Each of the two sliding jaws of a phone clamp needs a soft lining: 200,000 a year. It grips the phone's long edge and keeps the phone from falling out forwards when the stand is tilted 37 degrees.

Distances are from the clamp's centre with the jaws shut, and from the plane of the phone's back. The jaw has a trough with its back wall 35.8 mm from the centre, opening 0.6 degrees toward the front. The trough is 37.6 mm long. Its floor lies 0.8 mm behind the phone's back, and its front edge 11.5 mm in front of it. Between the jaws stands the clamp's body: its front lies 0.7 mm behind the phone's back and reaches 29.4 mm from the centre. The jaws have 0.15 mm of play forwards and backwards. A phone only 56 mm wide must be gripped as soon as the jaws shut. Phones are up to 9 mm thick, with edges rounded about 3 mm. The springs press with 3.6 to 18 N. It must not mark glass or metal.

EPDM rubber grips without scratching, and the lip and hollows call for a moulding, pressed from a weighed charge.

The pad fills the trough's length of 37.6 mm. Its gripping face stands 27.8 mm from the centre, 0.2 mm inside the edge of a 56 mm phone, so even that one is squeezed. This makes the pad 8 mm thick.

A solid block that thick is stiff: with rubber of about 3 MPa, 3.6 N on the flat of a 9 mm phone's edge, 37.6 × 3 mm, press it in by less than 0.1 mm. Four hollows from the back, each about 5.5 × 6 mm and 4 mm deep, leave 4 mm of rubber in front of them. They take 25% of the section over half the thickness, so the face gives only about a sixth more. They save rubber; it is the springs that fit the jaws to the phone.

The face runs straight to 7.9 mm in front of the phone's back. There it slopes inwards to a lip 1.6 mm high, which lies over the phone's rounded front edge. A 9 mm phone with 3 mm rounding still clears the slope. The lip's front corner is bevelled by 1 mm, to lead the phone in.

The pad's back is stepped 1.2 mm deep over the 2 mm next to the gripping face. A flat back fouls the clamp's body: over the last 1.6 mm before the jaws shut, it overlaps the body's front by 0.1 mm, and by 0.25 mm when the jaw sits back in its play. It can then rub and hold the jaw off a narrow phone. A step of 0.5 mm clears the body, but not the rubber pad on the body's front. That one lies level with the phone's back and also ends 27.8 mm from the centre, so the two meet with no gap to spare. At 1.2 mm, the stepped back lies 0.4 mm in front of the phone's back and passes over that pad, still by 0.25 mm when the jaw sits back. The step ends 29.8 mm from the centre, 0.4 mm beyond the body. It costs no grip, as the phone's edge is rounded there.

The part in build123d (millimetres):

```python
"""Jaw pad; its lip keeps the phone from tipping out.

x runs outwards from the clamp's centre with the jaws shut, y along the phone's edge, z backwards from the plane of the phone's back.
"""

import math
from build123d import *

DRAFT = 1
RIB_DRAFT = 0.6
GRIP_MIN = 56
JAW_FRONT = -11.5
JAW_X, JAW_H = (37.1, 38.2, 37), (41.4, 42.4)  # the jaw's outer face from the centre, at its front, widest line and back; its length, at its front and widest line
JAW_WALL, JAW_FLOOR = 2.4, 0.8
PAD_LIP, PAD_LIP_Z, PAD_CELLS, PAD_SQUEEZE = 1.6, -8.7, 4, 0.2
STEP_W, STEP_DEPTH = 2, 1.2  # in the pad's back, to pass over the clamp's body and the pad on its front


def lean(height, angle=DRAFT):
    """How far a drafted wall of that height leans."""
    return height * math.tan(math.radians(angle))


def section(points, plane=Plane.XZ):
    """A closed outline on a plane."""
    with BuildSketch(plane) as sketch:
        with BuildLine():
            Polyline(*points, close=True)
        make_face()
    return sketch.sketch


grip, back, length = GRIP_MIN / 2 - PAD_SQUEEZE, JAW_X[1] - JAW_WALL, JAW_H[1] - 2 * JAW_WALL
with BuildPart() as pad:
    extrude(section([(back, JAW_FLOOR), (grip + STEP_W, JAW_FLOOR), (grip + STEP_W, JAW_FLOOR - STEP_DEPTH), (grip, JAW_FLOOR - STEP_DEPTH),
                     (grip, PAD_LIP_Z + 0.8), (grip - PAD_LIP, PAD_LIP_Z - 0.8), (grip - PAD_LIP, JAW_FRONT + 1),
                     (grip - PAD_LIP + 1, JAW_FRONT), (back + lean(JAW_FLOOR - JAW_FRONT, RIB_DRAFT), JAW_FRONT)]), length / 2, both=True)
    with BuildSketch(Plane.YZ.offset(back + 1)):
        with Locations((0, (JAW_FLOOR + JAW_FRONT) / 2)), GridLocations(length / PAD_CELLS - 0.6, 1, PAD_CELLS, 1):
            RectangleRounded(5.5, 6, 1.5)
    extrude(amount=-5, taper=2, mode=Mode.SUBTRACT)

result = pad.part
```
